Four endless tracks per robot, 12,000 a year. Each runs round two plastic rims of 51 mm diameter and 17 mm width. The axles are 97 mm apart and fixed: there is no tensioner, and nothing supports the track between the rims. Each rim has a groove in the middle of its width, 5 mm wide at the top and 3.2 mm deep, with 40 degrees between its flanks.

One rim drives by friction, with up to 0.08 N m. The robot weighs 1.3 kg laden and moves at up to 0.6 m/s on dry, dusty indoor floors, over sills and books. It turns by skidding, so the track must not walk off sideways. The motors are weak: whatever the track costs in bending is lost to the drive.

With fixed axles, the band's own stretch must make the tension. I mould it in natural rubber of 60 Shore A, 1.8 % shorter than its path, which I estimate gives about 3 N in each run. The drive needs 0.08 / 0.0255 = 3.1 N at the rim. A V-ridge along the inside wedges in the groove and multiplies the grip by 1 / sin 20° = 2.9. It also keeps the band centred in a skidding turn. It is 2 mm high and so stays off the groove's floor.

The band is 16.8 mm wide and 3.3 mm thick, with 52 cross treads 2.2 mm high for sills.

It is cured as the oval in which it runs, so it would rather not roll on. A slit inside between each two treads, 1.5 mm wide, cuts through the ridge and leaves 1.5 mm of band to bend between the edges. The slits stop 1 mm short of each edge, which keeps the edges whole. That has its price in bending: the edges stay 3.3 mm thick, and with them the band is about three times as stiff at a slit as 1.5 mm alone would be (14.3 against 4.7 mm⁴).

The model, in CadQuery:

```python
"""Track. An endless band round axles at x = 0 and x = SPAN, z across its width. It is cured in this oval"""

import math
import cadquery as cq

SPAN = 97  # between the axles of a track
SPROCKET_D = 51
GROOVE_W = 5
WEDGE_ANGLE = 40
WEDGE = math.tan(math.radians(WEDGE_ANGLE / 2))
TRACK_W, BAND_T = 16.8, 3.3
TRACK_SINK = 1  # the band is drawn at its free length, this far into the rims: fitting stretches it by 1.8 %
RIDGE_GRIP = 0.1  # on each flank of the groove, once the band lies on the rim
TREADS, TREAD_H, TREAD_ROOT, TREAD_TIP = 52, 2.2, 4.8, 1.2
RIDGE_H = 2  # it stays clear of the groove's floor
COG_W, COG_FLOOR, COG_LAND = 1.5, 1.5, 1  # a slit inside between each two treads, short of the edges, lets the oval band run round easily

inner = SPROCKET_D / 2 - TRACK_SINK
back = inner + BAND_T
spine = cq.Wire.assembleEdges(
    [
        cq.Edge.makeLine(cq.Vector(-SPAN / 2, 0, 0), cq.Vector(0, 0, 0)),
        cq.Edge.makeLine(cq.Vector(0, 0, 0), cq.Vector(SPAN / 2, 0, 0)),
    ]
)
loop = cq.Face.makeFromWires(spine.offset2D(back)[0]).moved(cq.Location(cq.Vector(SPAN / 2, 0, 0)))
loop = cq.Plane(origin=(0, 0, 0), xDir=(1, 0, 0), normal=loop.normalAt()).toLocalCoords(loop).clean()
path, stations = loop.Wires()[0], []
for k in range(2 * TREADS):
    at = path.positionAt(k / TREADS / 2)
    angle = math.degrees(math.atan2(min(max(at.x, 0), SPAN) - at.x, at.y))
    stations.append(cq.Location(at, cq.Vector(0, 0, 1), angle))
treads, valleys = stations[::2], stations[1::2]
flank = (TREAD_ROOT - TREAD_TIP) / 2 / TREAD_H
root, tip = (GROOVE_W / 2 + RIDGE_GRIP - depth * WEDGE for depth in (0, RIDGE_H))
ridge = [(inner - RIDGE_H, -tip), (inner, -root), (inner, root), (inner - RIDGE_H, tip)]

track = (
    cq.Workplane("XY", origin=(SPAN / 2, 0, -TRACK_W / 2))
    .slot2D(SPAN + 2 * back, 2 * back)
    .slot2D(SPAN + 2 * inner, 2 * inner)
    .extrude(TRACK_W)
)
tread = (
    cq.Workplane("XY", origin=(0, 0, -TRACK_W / 2))
    .polyline(
        [
            (-TREAD_ROOT / 2 - 0.4 * flank, -0.4),
            (TREAD_ROOT / 2 + 0.4 * flank, -0.4),
            (TREAD_TIP / 2, TREAD_H),
            (-TREAD_TIP / 2, TREAD_H),
        ]
    )
    .close()
    .extrude(TRACK_W)
)
track = track.union(cq.Workplane("XY").newObject([tread.val().moved(at) for at in treads]))

for x, way in ((0, 1), (SPAN, -1)):  # V-ridge: a bow and a run on each half
    section = [(way * r, z) for r, z in ridge]
    bow = cq.Workplane("YZ", origin=(x, 0, 0)).polyline(section).close().revolve(180, (0, 0, 0), (0, 1, 0))
    run = cq.Workplane("YZ", origin=(x, 0, 0)).polyline(section).close().extrude(way * SPAN)
    track = track.union(bow).union(run)

# round-bottomed slits, through the ridge and into the band
slit = (
    cq.Workplane("XY", origin=(0, -COG_FLOOR - BAND_T, COG_LAND - TRACK_W / 2))
    .slot2D(2 * BAND_T, COG_W, 90)
    .extrude(TRACK_W - 2 * COG_LAND)
)
track = track.cut(cq.Workplane("XY").newObject([slit.val().moved(at) for at in valleys]))

result = track
```
